Cover for the left side of a robot's shoulder, in full view of customers. Origin is the shoulder axis on the cheek's machined face, x forward and z up.

The cheek's outline is a circle of 81 mm radius at the origin and two of 25 mm at (−67, −187) and (−6, −187). Hollow arcs of 200 mm radius join them at the sides, and a straight line below. M3 threads, 8 mm deep, are at (17.4, 75.4), (24.5, −115), (−87, −187) and (−42, −208.5).

Under the cover, two screw heads at (±23, 63.6) and the wire harness stand up to 10 mm above the face. The heads sit on a steel plate 5 mm thick and 12 mm wide, which runs from x = −29 to 29 with round ends. The upper arm's own cover sweeps past 90 mm from the axis at the height of the face, and farther out above it. Nothing may stand more than 36 mm off the face, as a coffee machine is next to it. Indoor use, IP40, wiped down daily. 300 pieces a year for three years.

What lies underneath sets the height. Ten millimetres of screw head, a little air and a 3 mm wall make 14 mm, well under the 36 allowed. The rim follows the cheek's outline exactly. At the round end it stays at 81 mm radius, 9 mm clear of the passing arm cover.

From the rim the wall climbs steeply and then rolls over to a nearly flat face, 9 mm in from the edge. The steep part keeps room for the screw heads near the rim, and its lean serves as draft.

The threads lie only a few millimetres from the edge, too close for closed wells. The wells therefore run out through the side as open scallops, which also leave the mould without slides. Each screw bears on 3.5 mm of plastic, and the 3.6 mm holes allow for shrinkage.

The wall round each well is 1.4 mm thick, because the boss of the top screw stands beside the steel plate, whose edge lies at z = 69.6. With a 1.8 mm wall the gap would be 0.2 mm, but the cover can shift 0.3 mm in its holes. The thinner wall gives 0.6 mm of air.

PC-ABS V0, moulded and painted, suits a visible shell at 900 pieces.

CAD program (FreeCAD, mm):

```python
"""Left shoulder cover. The brief's origin lies at (30, 104, 395) here; x and z run the same way, and +y points out of the cheek."""

import math
import FreeCAD as App
import Part
from FreeCAD import Vector

SHOULDER = (30, 395)  # the shoulder axis: ahead of the upright axis on which the robot turns, above the floor
COVER_WALL, COVER_GRIP = 3, 3.5
MOULD_DRAFT = math.tan(math.radians(1))
CLEAR = {2.5: 2.9, 3: 3.4, 4: 4.5, 5: 5.5, 6: 6.6}
COVER_CLEAR = {**CLEAR, 3: 3.6}  # ISO 273 coarse in the long covers, whose shrinkage scatters
CAP_HEAD = {3: (5.5, 2.5), 4: (7, 3), 5: (8.5, 4), 6: (10, 5)}  # ISO 4762: head, key


def polar(radius, angle, centre):
    return centre[0] + radius * math.cos(math.radians(angle)), centre[1] + radius * math.sin(math.radians(angle))


CHEEK = ([(*SHOULDER, 81), (-37, 208, 25), (24, 208, 25)], [-200, 0, -200])
CHEEK_SEAT = 104
SHOULDER_COVER = [(CHEEK_SEAT, 0), (109, 0.3), (113, 1.3), (116, 3.4), (117.5, 6), (118, 9)]  # height, inset
SHOULDER_SCREWS = [polar(77.4, 77, SHOULDER), (54.5, 280), (-57, 208), (-12, 186.5)]


def on_sheet(wire, level):
    """Stands a flat outline up in the XZ plane at a level along y."""
    sheet = App.Placement(Vector(0, level, 0), App.Rotation(Vector(1, 0, 0), 90))
    return wire.transformed(sheet.toMatrix())


def track(a, b, width):
    """A slot outline whose round ends are centred on a and b."""
    a, b = Vector(*a), Vector(*b)
    end = (b - a).normalize() * (width / 2)
    left = Vector(-end.y, end.x)
    return Part.Wire([
        Part.Arc(a + left, a - end, a - left).toShape(),
        Part.LineSegment(a - left, b - left).toShape(),
        Part.Arc(b - left, b + end, b + left).toShape(),
        Part.LineSegment(b + left, a + left).toShape(),
    ])


def tangent_arc(a, tangent, b):
    """An arc from a to b that leaves a along a unit tangent."""
    chord = b - a
    toward = (tangent + chord / chord.Length).normalize()
    middle = a + toward * (chord.Length**2 / (2 * toward.dot(chord)))
    return Part.Arc(a, middle, b).toShape()


def lobes(outline, inset=0):
    """An outline round circles (a, b, radius), listed anticlockwise and joined by arcs of the given radii: negative is hollow, 0 straight."""
    circles, radii = outline
    centres, ways = [Vector(a, b, 0) for a, b, _ in circles], []
    for k, bow in enumerate(radii):
        j = (k + 1) % len(circles)
        apart = (centres[j] - centres[k]).Length
        along = (centres[j] - centres[k]).normalize()
        left, first, second = Vector(-along.y, along.x, 0), bow - circles[k][2], bow - circles[j][2]
        if bow:
            run = (first**2 - second**2 + apart**2) / (2 * apart)
            middle = centres[k] + along * run + left * math.copysign(math.sqrt(first**2 - run**2), bow)
            ways.append(((centres[k] - middle) * (1 / first), (centres[j] - middle) * (1 / second)))
        else:
            lean = (second - first) / apart
            ways.append((along * lean - left * math.sqrt(1 - lean**2),) * 2)
    touch = [(k % len(circles), way) for i, pair in enumerate(ways) for k, way in enumerate(pair, i)]
    points = [centres[k] + way * (circles[k][2] - inset) for k, way in touch]
    edges = []
    for i, (_, way) in enumerate(touch):
        a, b = points[i], points[(i + 1) % len(points)]
        if i % 2 or radii[i // 2]:
            edges.append(tangent_arc(a, Vector(-way.y, way.x, 0), b))
        else:
            edges.append(Part.LineSegment(a, b).toShape())
    return Part.Wire(edges)


def pillow(outline, levels, wall=0):
    """A loft through an outline at (height, inset) levels; with a wall, the room under it."""
    if wall:
        slopes = [Vector(b[1] - a[1], b[0] - a[0], 0).normalize() for a, b in zip(levels, levels[2:])]
        middle = [(h - wall * s.x, d + wall * s.y) for (h, d), s in zip(levels[1:], slopes)]
        levels = [(levels[0][0] - 1, wall), *middle, (levels[-1][0] - wall, levels[-1][1] + 0.5)]
    wires = [on_sheet(lobes(outline, inset), height) for height, inset in levels]
    return Part.makeLoft(wires, True, False, False, 8)  # solid, smooth, open, degree up to 8


def beyond_rim(outline, screws):
    """A point outside the rim for each screw, as the wells are open."""
    rim = lobes(outline, -12)
    mouths = [rim.distToShape(Part.Vertex(a, b, 0))[1][0][0] for a, b in screws]
    return [(mouth.x, mouth.y) for mouth in mouths]


def flared_pegs(screws, scallops, d, level):
    """A drafted peg at each of a cover's screws; a scallop runs out through the cover's side."""
    return [
        Part.makeLoft([
            on_sheet(track(screw, mouth, d), level),
            on_sheet(track(screw, mouth, d + 160 * MOULD_DRAFT), level + 80),
        ], True, True)
        for screw, mouth in zip(screws, scallops)
    ]


def cover_form(outside, screws, scallops, m, seat):
    """A cover as if it were solid, with a well and a hole for each screw."""
    form = outside
    for well in flared_pegs(screws, scallops, CAP_HEAD[m][0] + 2, seat + COVER_GRIP):
        form = form.cut(well)
    for a, b in screws:
        form = form.cut(Part.makeCylinder(COVER_CLEAR[m] / 2, COVER_GRIP + 1, Vector(a, seat - 1, b), Vector(0, 1, 0)))
    return form


def cover_hollow(room, screws, scallops, m, seat):
    """The room under a cover, less a boss round each well."""
    hollow = room
    for boss in flared_pegs(screws, scallops, CAP_HEAD[m][0] + 4.7, seat - 2):  # slim, as the top screw's boss stands beside a steel plate
        hollow = hollow.cut(boss)
    return hollow


outside = pillow(CHEEK, SHOULDER_COVER)
room = pillow(CHEEK, SHOULDER_COVER, COVER_WALL)
scallops = beyond_rim(CHEEK, SHOULDER_SCREWS)

form = cover_form(outside, SHOULDER_SCREWS, scallops, 3, CHEEK_SEAT)
hollow = cover_hollow(room, SHOULDER_SCREWS, scallops, 3, CHEEK_SEAT)

result = form.cut(hollow)
Part.show(result)
```
